A sliding fork in a toy robot needs an outrigger on each flank, to which a push link can be clipped; one drives the arms and its twin serves other builds, so we need 200,000 a year. The fork's flank has a socket 3.4 mm long in the direction of sliding, 2.4 mm high and 3.8 mm deep. The fork is of ABS, and on each of the socket's four walls a crush rib stands 0.1 mm further in. The link is 4.5 mm thick, lies level with the middle of that socket, and snaps sideways on an upright 3.6 mm pin through a throat 3.1 mm wide. The pin's axis must stand 6.6 mm out from the flank. The link pushes and pulls with up to 7.5 N along the slide and may not ride up or down the pin. It stands up to 34° askew to the slide, so it also presses the bracket against the flank, or draws it out, with up to 5 N. It is fitted by hand, without glue.

Two jaws, 4.8 mm apart, hold the pin at both ends and keep the 4.5 mm link from riding along it. Each jaw is 1.2 mm thick and rounded about the pin, so the link can swing.

A tenon of 3.4 x 2.4 mm, 3.5 mm long, presses into the fork. Its longer side lies along the slide, where the load is: 7.5 N x 6.6 mm = 50 N mm, and on 4.6 mm³ that makes 11 MPa. The bracket's back also bears on the flank. Against the 5 N that draws it out, the tenon has the grip of the socket's four ribs, each crushed 0.4 mm wide over some 2.7 mm. If 10 MPa of their pressure outlasts creep, at a friction of 0.2 they hold 4 x 0.4 x 2.7 x 10 x 0.2 = 9 N. That is an estimate, so the first mouldings must be pulled with 5 N after some weeks in the fork.

Acetal is stiff and slippery enough for a clip that snaps over the pin and turns on it. The pin goes on above the upper jaw as a slit, barbed stub. Below, the back ends in a short foot turned inward.

The mould parts through the pin's axis. Jaws, barb and slot then all draw freely, and no slide is needed.

The model, in build123d:

```python
"""Bracket. Its back lies on x = 0, and its pin stands further out."""

import math
from build123d import *

SIDE, TOP, FRONT = Plane.YZ, Plane.XY, Plane.XZ  # sketches in (y, z), (x, y) and (x, z)
ADD, CUT, KEEP = Mode.ADD, Mode.SUBTRACT, Mode.INTERSECT


def eye(u, v, r):
    """A round end of an outline, given by its centre. Other nodes are corners: (u, v) or (u, v, radius)."""
    return u, v, r, "centre"


def heading(a, b):
    return math.degrees(math.atan2(b[1] - a[1], b[0] - a[0]))


def rect(u0, u1, v0, v1, *radius):
    return [(u0, v0, *radius), (u1, v0, *radius), (u1, v1, *radius), (u0, v1, *radius)]


DRAFT = 0.6
PIN = 3.6
SLOT = 1.3
BRACKET_PIN = (10.4, 3)
FORK_HALF = 3.8
TENON, TENON_L = (-1.7, 1.7, -1.2, 1.2), 3.5
JAW_GAP, JAW_T = 4.8, 1.2


def outline(nodes, inset=0.0):
    """A closed face through corners and round ends, moved inward by inset."""
    if sum(a[0] * b[1] - b[0] * a[1] for a, b in zip(nodes, nodes[1:] + nodes[:1])) < -1e-9:
        nodes = nodes[::-1]
    sides = []
    for a, b in zip(nodes, nodes[1:] + nodes[:1]):
        ra, rb = (n[2] if len(n) == 4 else 0 for n in (a, b))
        angle = math.radians(heading(a, b)) - math.asin((rb - ra) / math.dist(a[:2], b[:2]))
        along, out = Vector(math.cos(angle), math.sin(angle)), Vector(math.sin(angle), -math.cos(angle))
        sides.append((Vector(*a[:2]) + out * (ra - inset), along, out))
    joints = []
    for node, (p, d, n), (q, e, m) in zip(nodes, sides[-1:] + sides, sides):
        turn = math.atan2(d.cross(e).Z, d.dot(e))
        if len(node) == 4:
            centre, r = Vector(*node[:2]), node[2] - inset
            joints.append((centre + n * r, centre + n.rotate(Axis.Z, math.degrees(turn) % 360 / 2) * r, centre + m * r))
            continue
        corner = p + d * ((q - p).cross(e).Z / d.cross(e).Z)
        if len(node) == 2:
            joints.append((corner, None, corner))
            continue
        r = max(node[2] - math.copysign(inset, turn), 0.15)
        back = r * math.tan(abs(turn) / 2)
        joints.append((corner - d * back, corner + (e - d).normalized() * r * (1 / math.cos(turn / 2) - 1), corner + e * back))
    edges = []
    for (start, middle, end), following in zip(joints, joints[1:] + joints[:1]):
        if middle is not None:
            edges.append(Edge.make_three_point_arc(start, middle, end))
        edges.append(Edge.make_line(end, following[0]))
    return Face(Wire(edges))


def lean(length):
    return abs(length) * math.tan(math.radians(DRAFT))


def pad(nodes, a, b, plane=TOP, mode=ADD, bevel=0.0, inset=0.0):
    """An outline raised from level a to level b, narrowing by the draft; bevel breaks the edge at b."""
    levels = [(a, inset), (b, inset + lean(b - a) + bevel)]
    if bevel:
        levels.insert(1, (b - math.copysign(bevel, b - a), inset + lean(abs(b - a) - bevel)))
    return loft([plane.offset(h) * outline(nodes, i) for h, i in levels], ruled=True, mode=mode)


def prism(nodes, a, b, plane=TOP, mode=ADD):
    return extrude(plane.offset(a) * outline(nodes), b - a, dir=plane.z_dir, mode=mode)


def turned(profile, at=(0, 0), plane=TOP, mode=ADD, arc=360, start=0):
    """A profile of (radius, level) revolved about the normal through at."""
    place = plane.location * Pos(*at)
    return revolve(place * Rot(90, 0, 0) * Rot(0, start, 0) * outline(profile), Axis.Z.located(place), arc, mode=mode)


x, jaw, width = BRACKET_PIN[0] - FORK_HALF, JAW_GAP / 2, 3.5
top = jaw + JAW_T
section = [(0, top), (x + width, top), (x + width, jaw), (1.3, jaw), (1.3, -jaw), (x + width, -jaw), (x + width, -top), (1.3, -top), (1.3, -6.5),
    (0.3 - FORK_HALF, -6.5), (0.3 - FORK_HALF, -5.3), (0, -5.3)]
with BuildPart() as p:
    for side in (1, -1):
        pad(section, 0, side * width, FRONT)
    prism([(-5, -4), (x - 2, -4), eye(x, 0, width - 0.1), (x - 2, 4), (-5, 4)], -8, 8, TOP, KEEP)
    turned([(0, -top + 0.3), (PIN / 2, -top + 0.3), (PIN / 2, top + 4), (2.15, top + 4.2), (2.15, top + 5), (1.7, top + 5.8), (0, top + 5.8)],
        (x, 0))
    prism(rect(x - SLOT / 2, x + SLOT / 2, -3, 3), top + 0.8, top + 6, mode=CUT)
    pad(rect(*TENON), 0.1, -TENON_L, SIDE, bevel=0.3)

result = p.part
```
